The glossy black top cover of a driverless truck has a 3 mm wall and is trimmed along one flat rim, which slopes down 6° toward the nose and is 1,128 mm above the floor at 332 mm behind the nose datum. At the front left, seen from ahead of the nose, this leaves a gap above the white front cover, whose edge rises outward from 1,051 mm height at 290 mm from the middle to 1,086 at 404. The front cover's raised lamp panel hides the gap's inner end, out to about 325 mm from the middle, and its edge there passes 1 mm in front of the top cover's skin. The piece must fill the gap as far back as the seam 330 mm behind the nose datum, and look like part of the top cover. There the skin's front is doubly curved (796 mm radius across, 2,996 in height), its side leans in 3° and its upright corner has 42 mm radius. It carries no load. 120 a year.

The visible face has to carry on a doubly curved skin, and only 120 are wanted. That suits laser-sintered PA12, painted to match, with no mould.

The outer face is the top cover's own surface continued below the rim. The lower edge runs parallel to the front cover's edge and 2.5 mm above it, so that the covers can move without rubbing. The inner end, 290 mm from the middle, is out of sight behind the lamp panel, and has only 1 mm of room in front.

To hold it, a tongue rises 16 mm behind the top cover's wall, with 0.1 mm left for adhesive there and at the rim. The tongue is 2.4 mm thick. The visible part is 5.5 mm, which is the cover's 3 mm, the adhesive and the tongue together, so the inside runs on without a step and the outside is flush. The tongue sets the piece's place during bonding and keeps the joint from being only a butt of 3 mm.

The model, in FreeCAD:

```python
"""Left corner."""

import math
import FreeCAD as App
import Part
from FreeCAD import Vector


def tan(degrees):
    return math.tan(math.radians(degrees))


HALF, SEAM, WALL, BOND = 400, 330, 3, 0.1
FACE_R, LEAN_R, FACE_Y, FACE_Z = 800, 3000, 160, 560
SHOULDER = [(404, 1086), (316, 1059), (290, 1051)]
RIM_Z, RIM_SLOPE = 1128, 6
SIDE_FRONT = SEAM + 2
BACK_TOP = 1150
BODY_BACK = 500


def both(half):
    """A symmetric outline from its right half."""
    return [*half, *((-x, y) for x, y in reversed(half))]


def across(y, points):
    """A plate that stands across the truck and grows from y toward the nose."""
    corners = [Vector(x, y, z) for x, z in points]
    return Part.Face(Part.makePolygon([*corners, corners[0]])).extrude(Vector(0, -y, 0))


def face_body(rise):
    """The front's double curve, so far outside the front cover."""
    center = Vector(0, FACE_Y + LEAN_R, FACE_Z)
    y = FACE_R - LEAN_R
    arc = Part.makeCircle(FACE_R + rise, Vector(0, y, 0), Vector(0, 0, 1), 232, 232 + 76)
    start, end = arc.valueAt(arc.FirstParameter), arc.valueAt(arc.LastParameter)
    sides = Part.makePolygon([end, Vector(450, y, 0), Vector(-450, y, 0), start])
    profile = Part.Face(Part.Wire([arc, *sides.Edges]))
    tilt = App.Placement(center, App.Rotation(Vector(1, 0, 0), 12))
    body = profile.transformed(tilt.toMatrix()).revolve(center, Vector(-1, 0, 0), 32)
    return body.transformGeometry(App.Matrix())


TOP_RIM = App.Placement(Vector(0, SIDE_FRONT, RIM_Z), App.Rotation(Vector(1, 0, 0), RIM_SLOPE))


def below_rim(shape, offset):
    """The part of a shape below the top rim's plane, moved up by the offset."""
    box = Part.makeBox(1000, 1000, 300, Vector(-500, -500, offset - 300))
    return shape.common(box.transformed(TOP_RIM.toMatrix()))


def top_body(inset):
    """The front of the top cover, below its dome."""
    heights = (1020, 1270)
    sides = both([(HALF - 2 - inset - (z - BACK_TOP) * tan(3), z) for z in heights])
    body = across(BODY_BACK, sides).common(face_body(-WALL - 1 - inset))
    # the two upright edges between the face and the sides
    edges = [e for e in body.Edges if e.BoundBox.ZLength > 200 and e.CenterOfMass.y < 400]
    return body.makeFillet(42 - inset, edges)


def make_right_corner():
    """The top cover's hanging corner is a bonded piece, as the router can't trim a stepped rim"""
    tongue = below_rim(top_body(WALL + BOND), 16)
    part = below_rim(top_body(0), -BOND).fuse(tongue)
    edge = [(x, z + 2.5) for x, z in SHOULDER[::2]]
    part = part.common(across(SEAM, [*edge, *((x, 1200) for x, _ in edge[::-1])]))
    return part.cut(top_body(WALL + 2.5))


result = make_right_corner().mirror(Vector(0, 0, 0), Vector(1, 0, 0))
Part.show(result)
```
